Between a gear motor and a track sprocket sits this hub, which passes on 0.3 N m in normal running and 0.73 N m when the track jams. All distances run outward from the motor's mounting face: its boss ends at 2.5 mm, and its 4 mm shaft ends at 14.5 mm, with a flat (3.5 mm across) over the last 8 mm; an inner sprocket disc with a hexagon hole of 10.2 mm across flats sits at 15.5 to 17 mm, and an outer disc with a 4.3 mm round hole bears on the hub's end at 35 mm. The robot works indoors, the sprocket must come off with hand tools, and 4,000 hubs are made a year.

The inner disc already asks for a hexagon, so I start from 10 mm hexagon bar in aluminium 6061. Only the ends and bores need turning, and the bar's own flats drive the disc.

The hub is 30.5 mm long. It starts at 4.5 mm, 2 mm clear of the motor's boss, and ends at the outer disc. Its 4 mm bore is 11.8 mm deep and takes 10 mm of shaft, so the shaft never bottoms.

An M3 set screw goes in 6 mm from the motor end. That is 10.5 mm from the motor's face, the middle of the shaft's flat. It enters through a flat of the hexagon and has 3 mm of thread in the wall.

The outer end is tapped M4, 9 mm deep, for the screw that holds the outer disc. A 3.3 mm hole runs right through, which is also the M4 thread's tapping size. The hub is tumbled after machining.

The model, in build123d:

```python
"""Coupler. Its motor end lies at z = 0, 4.5 mm out from the motor's mounting face, and z runs outward.

TRACK_X and COUPLER_START are measured from the robot's middle, where the motor's face lies at 68.5.
"""

from math import radians, tan
from build123d import *

TRACK_X = 94.5
DISC_T = 1.5
DISC_X = 9.75
STANDOFF_L = 2 * DISC_X - DISC_T
SHAFT_D = 4
COUPLER_AF, COUPLER_START = 10, 73
COUPLER_L = TRACK_X + STANDOFF_L / 2 - COUPLER_START
COUPLER_BORE_L, COUPLER_SET, COUPLER_TAP_L = 11.8, 6, 9


def outline(*corners):
    """A face through corners (x, y) or (x, y, radius)."""
    points = [c[:2] for c in corners]
    if sum(a[0] * b[1] - a[1] * b[0] for a, b in zip(points, points[1:] + points[:1])) < 0:
        points.reverse()
    with BuildSketch(mode=Mode.PRIVATE) as face:
        Polygon(*points, align=None)
        for x, y, radius in (c for c in corners if len(c) == 3):
            fillet(face.vertices().sort_by_distance((x, y, 0))[0], radius)
    return face.sketch


def turned(*profile):
    """A solid of revolution about z through (radius, z)."""
    with BuildPart(mode=Mode.PRIVATE) as part:
        with BuildSketch(Plane.XZ):
            add(outline(*profile))
        revolve(axis=Axis.Z)
    return part.part


def rod(start, way, d, length, draft=0):
    """A round boss or hole that narrows by draft as it goes."""
    plane = Plane(start, z_dir=way)
    return Solid.make_cone(d / 2, d / 2 - length * tan(radians(draft)), length, plane) if draft else Solid.make_cylinder(d / 2, length, plane)


def hexagon(af, turn=30):
    with BuildSketch(mode=Mode.PRIVATE) as face:
        RegularPolygon(af / 2, 6, major_radius=False, rotation=turn)
    return face.sketch


with BuildPart() as coupler:
    extrude(hexagon(COUPLER_AF, 0), COUPLER_L)
    add(rod((0, 0, 0), (0, 0, 1), 3.3, COUPLER_L), mode=Mode.SUBTRACT)
    add(turned((0, 0), (SHAFT_D / 2 + 0.3, 0), (SHAFT_D / 2, 0.3), (SHAFT_D / 2, COUPLER_BORE_L), (1.95, COUPLER_BORE_L), (1.95, COUPLER_BORE_L + 0.6), (0, COUPLER_BORE_L + 1.8)), mode=Mode.SUBTRACT)
    add(rod((0, 0, COUPLER_L), (0, 0, -1), 4, COUPLER_TAP_L), mode=Mode.SUBTRACT)  # tapped M4
    add(rod((0, 0, COUPLER_L), (0, 0, -1), 4.6, 0.3, 45), mode=Mode.SUBTRACT)
    add(rod((0, 0, COUPLER_SET), (0, 1, 0), 3, COUPLER_AF), mode=Mode.SUBTRACT)  # tapped M3

result = coupler.part
```
